On top of a drone's plastic tank lies a bay, 180 mm wide, for a battery pack of 166 x 216 x 110 mm and 4.2 kg, which needs a firm seat that lets it be changed by hand from behind. From the pack's centre, with y aft, the tank offers M4 threads at (±60, ±80), whose spacing scatters by 1 % in all; a groove 62 mm wide and 4 mm deep crosses the tank at y 0, where a 40 x 1.5 mm strap passes under the seat and round the pack. The pack rests on a 5 mm foam pad and may push aft with up to 92 N, spilt spray must drain away, and 1,000 seats are needed a year.

The seat is a flat plate with one stop, so it is laser cut from 1.6 mm aluminium sheet and bent once. No tool is needed at 1,000 a year.

The stop is a rear lip 15 mm high, 1 mm behind the pack. Plate and pad take up 6.6 mm, so it overlaps the pack by 8.4 mm, which is little enough to lift over. With 92 N at its top edge it sees about 92 x 13.4 / 72 = 17 MPa.

The strap goes through a 44 x 4 mm slot on each side. The plate widens there to 181.5 mm to leave metal outside the slots, and these ears lie over the groove, where the bay's sides are cut away.

The tank's threads can stray half a millimetre, so the screw holes are 5.6 mm, under wide washers. Ten slanting slots lighten the plate, and since all of them reach the groove, they also drain it. Another 16, slanting ones centred 51 and 68 mm from the middle and straight ones along the sides, would save 13 g, but they would lie on the tank's floor and hold up to 5 ml of spray. The plate is tumbled, since hands and strap rub on its edges, and anodised.

The model, in build123d:

```python
"""Battery plate."""

from build123d import *

WIDE_HOLE = {4: 5.6, 6: 8}  # under wide washers: they forgive the 1 % by which the tank's shrinkage scatters
PLATE_SCREWS = [(x, y) for x in (60, -60) for y in (80, -80)]
BATTERY_SIZE = (166, 216, 110)
PLATE_SIZE = (168, 216, 1.6)
STRAP_W = 40
STRAP_T = 1.5
PLATE_LIP_H, PLATE_BEND_R, PLATE_CORNER_R, BATTERY_PLAY = 15, 2, 10, 1  # the lip keeps the pack from sliding out aft


def polygon(points, plane=Plane.XY, r=0):
    """A sketch through the points, its corners rounded by r."""
    if sum(a[0] * b[1] - b[0] * a[1] for a, b in zip(points, [*points[1:], points[0]])) < 0:
        points = points[::-1]
    with BuildSketch(plane) as sketch:
        Polygon(*points, align=None)
        if r:
            fillet(sketch.vertices(), r)
    return sketch.sketch


def rectangle(x0, x1, y0, y1, plane=Plane.XY, r=0):
    return polygon([(x0, y0), (x1, y0), (x1, y1), (x0, y1)], plane, r)


STRAP_X, PLATE_LIP_Y = BATTERY_SIZE[0] / 2 + STRAP_T / 2, BATTERY_SIZE[1] / 2 + BATTERY_PLAY


def battery_plate_outline(rear):
    """The plate's flat, as far back as y = rear."""
    width, length, _ = PLATE_SIZE
    with BuildSketch() as flat:
        add(rectangle(-width / 2, width / 2, -length / 2, rear))
        fillet(flat.vertices().group_by(Axis.Y)[0], PLATE_CORNER_R)
        RectangleRounded(2 * STRAP_X + 14, STRAP_W + 12, 4)
        with Locations((STRAP_X, 0), (-STRAP_X, 0)):
            SlotOverall(STRAP_W + 4, 4, rotation=90, mode=Mode.SUBTRACT)
        with Locations(*PLATE_SCREWS):
            Circle(WIDE_HOLE[4] / 2, mode=Mode.SUBTRACT)
        for side in (1, -1):
            with Locations((side * 32, 0)), GridLocations(0, 17, 1, 5):  # all reach the tank's groove, and drain into it
                SlotOverall(46, 6, rotation=side * 35, mode=Mode.SUBTRACT)
    return flat.sketch


width, _, t = PLATE_SIZE
with BuildPart() as plate:
    extrude(battery_plate_outline(PLATE_LIP_Y - PLATE_BEND_R), t)
    with BuildSketch(Plane.YZ) as lip:
        y, start = PLATE_LIP_Y, PLATE_LIP_Y - PLATE_BEND_R - 1
        Polygon((start, 0), (y + t, 0), (y + t, PLATE_LIP_H), (y, PLATE_LIP_H), (y, t), (start, t), align=None)
        for corner, radius in (((y, t), PLATE_BEND_R), ((y + t, 0), PLATE_BEND_R + t)):
            fillet(lip.vertices().sort_by_distance(corner)[0], radius)
    extrude(amount=width / 2, both=True)
    fillet(plate.edges().filter_by(Axis.Y).group_by(Axis.Z)[-1], PLATE_CORNER_R / 2)

result = plate.part
```
